While one hand tightens a drill chuck with 8 N m, the other holds it still by this ring, which must pass that torque to the steel body and go on by hand from behind. From the body's rear seat forward, the tail is 18 mm across, with six half-round keyways of 2 mm radius at 0, 60 and so on to 300 degrees, ending at 8.5 mm, and a groove 0.5 mm deep from 16.3 to 17.8 mm, just behind a 33 mm flange; three jaw tails at 90, 210 and 330 degrees reach back to 7.7 mm, between radii of 11.7 and 16.3 mm, and slant inward going forward. A turning sleeve has a 39.4 mm lip starting at 20.3 mm and a rim at 22.5 mm, the diameter is limited to 48 mm, nothing may stand behind the seat, and the yearly number is 200,000.

Snap hooks and keys in one moulding avoid any fastener, and PP-GF30 is strong enough for a hand's load.

- Six keys, each 5 mm long, take 8,000 / (6 × 8 mm) = 167 N apiece, about 17 MPa. They seat at the keyways' ends and so fix the ring's position.
- Three hooks stand at 30, 150 and 270 degrees, between the jaws. They are 1.2 mm thick and about 8 mm long. Their barbs catch 0.4 mm in the groove, which bends the hooks about 1.2 % once.
- Shallow channels along the hub's bore, in line with the barbs, let the mould form them without side slides.
- The floor begins at 3.5 mm and is 2.2 mm thick, which leaves room behind the jaw tails.
- The front bore is 40 mm. It overlaps the sleeve's lip by 1 mm with 0.3 mm clearance, against dust.
- Twenty flutes, 0.8 mm deep, give grip and run out rearward along the pull. The largest diameter is 42.5 mm.

The model, in CadQuery:

```python
"""Rear ring."""

from math import radians, tan
import cadquery as cq

CHUCK_D = 42.5
DRAFT = 0.6
MOULDED_PLAY, INSIDE_BLEND = 0.3, 0.8
TAIL_D = 18
KEYS, KEY_D, KEY_END = 6, 4, 8.5  # half-round keyways that take the rear ring's torque
CATCH_Z = 16.3
RIM_BLEND = 0.4
LIP_R, LIP_Z = 19.7, 20.3
RING_Z, RING_END = 3.5, 21.3
LAND_END, COLLAR, COLLAR_BLEND = (21.1, 6.5), (20.2, 5.3), 1  # radius, z
FLUTES, FLUTE_W, FLUTE_DEPTH, FLUTE_Z, FLUTE_START = 20, 3.2, 0.8, 18.4, 15
RING_WALL, HUB_WALL = 2.2, 1.8
HOOKS, HOOK_START, HOOK_W, HOOK_T = 3, 30, 4, 1.2  # between the jaws
HOOK_PLAY, BARB_H, BARB_L = 0.1, 0.4, 1.2
HOOK_R, BARB_Z = TAIL_D / 2 + HOOK_PLAY, CATCH_Z + HOOK_PLAY


def drafted(length):
    return length * tan(radians(DRAFT))


def section(*corners):
    """A half section from its corners: (r, z), or (r, z, blend radius)."""
    points = [corner[:2] for corner in corners]
    sketch = cq.Sketch().polygon(points + points[:1])
    for r, z, blend in (corner for corner in corners if len(corner) == 3):
        sketch = sketch.vertices(cq.selectors.NearestToPointSelector((r, z, 0))).fillet(blend).reset()
    return sketch


def drafted_block(x, length, width, bottom, top):
    """A block centred on x, with its given size at the top and draft on all four sides."""
    growth = 2 * drafted(top - bottom)
    return (
        cq.Workplane("XY", origin=(0, 0, bottom))
        .moveTo(x, 0).rect(length + growth, width + growth)
        .workplane(offset=top - bottom)
        .moveTo(x, 0).rect(length, width)
        .loft()
    )


def hook_channels():
    """The room under each hook, from its barb out through the hub."""
    channel = drafted_block(-HOOK_T / 2, HOOK_T, HOOK_W + MOULDED_PLAY, RING_Z, BARB_Z)
    return cq.Workplane("XY").polarArray(HOOK_R, HOOK_START, 360, HOOKS).eachpoint(channel.val())


floor, hub, inner = RING_Z + RING_WALL, TAIL_D / 2 + HUB_WALL, COLLAR[0] - RING_WALL
step_r, step_z = LIP_R + MOULDED_PLAY, LIP_Z - 2 * MOULDED_PLAY

barb_base, barb_tip = HOOK_T + HOOK_PLAY + BARB_H, HOOK_T - HOOK_PLAY
barb = (
    cq.Workplane("XY", origin=(0, 0, BARB_Z))
    .moveTo(-barb_base / 2, 0).rect(barb_base, HOOK_W)
    .workplane(offset=BARB_L)
    .moveTo(-drafted(BARB_L) - barb_tip / 2, 0).rect(barb_tip, HOOK_W - 2 * drafted(BARB_L))
    .loft()
)
hook = drafted_block(-HOOK_T / 2, HOOK_T, HOOK_W, KEY_END, BARB_Z).union(barb)

profile = section(
    (0, RING_Z), (COLLAR[0] - drafted(COLLAR[1] - RING_Z), RING_Z, COLLAR_BLEND), COLLAR, (*LAND_END, COLLAR_BLEND),
    (CHUCK_D / 2, RING_END, RIM_BLEND), (step_r + drafted(RING_END - step_z), RING_END), (step_r, step_z),
    (inner + 2 * drafted(step_z - floor), step_z), (inner, floor, INSIDE_BLEND), (hub, floor, INSIDE_BLEND),
    (hub - drafted(KEY_END - floor), KEY_END), (0, KEY_END),
)
ring = cq.Workplane("XZ").placeSketch(profile).revolve(360, (0, 0, 0), (0, 1, 0))

# Bore with its keys
keys = cq.Workplane("XY").polarArray(TAIL_D / 2, 0, 360, KEYS).circle(KEY_D / 2).extrude(KEY_END)
ring = ring.cut(cq.Workplane("XY").circle(TAIL_D / 2).extrude(KEY_END).cut(keys))

# Snap hooks
ring = ring.union(
    cq.Workplane("XY").polarArray(HOOK_R + HOOK_T, HOOK_START, 360, HOOKS).eachpoint(hook.val())
)
ring = ring.cut(hook_channels())

# Grip flutes
flute = drafted_block(FLUTE_W / 2, FLUTE_W, FLUTE_W, RING_Z, FLUTE_Z)
ring = ring.cut(
    cq.Workplane("XY").polarArray(CHUCK_D / 2 - FLUTE_DEPTH, FLUTE_START, 360, FLUTES).eachpoint(flute.val())
)

result = ring
```
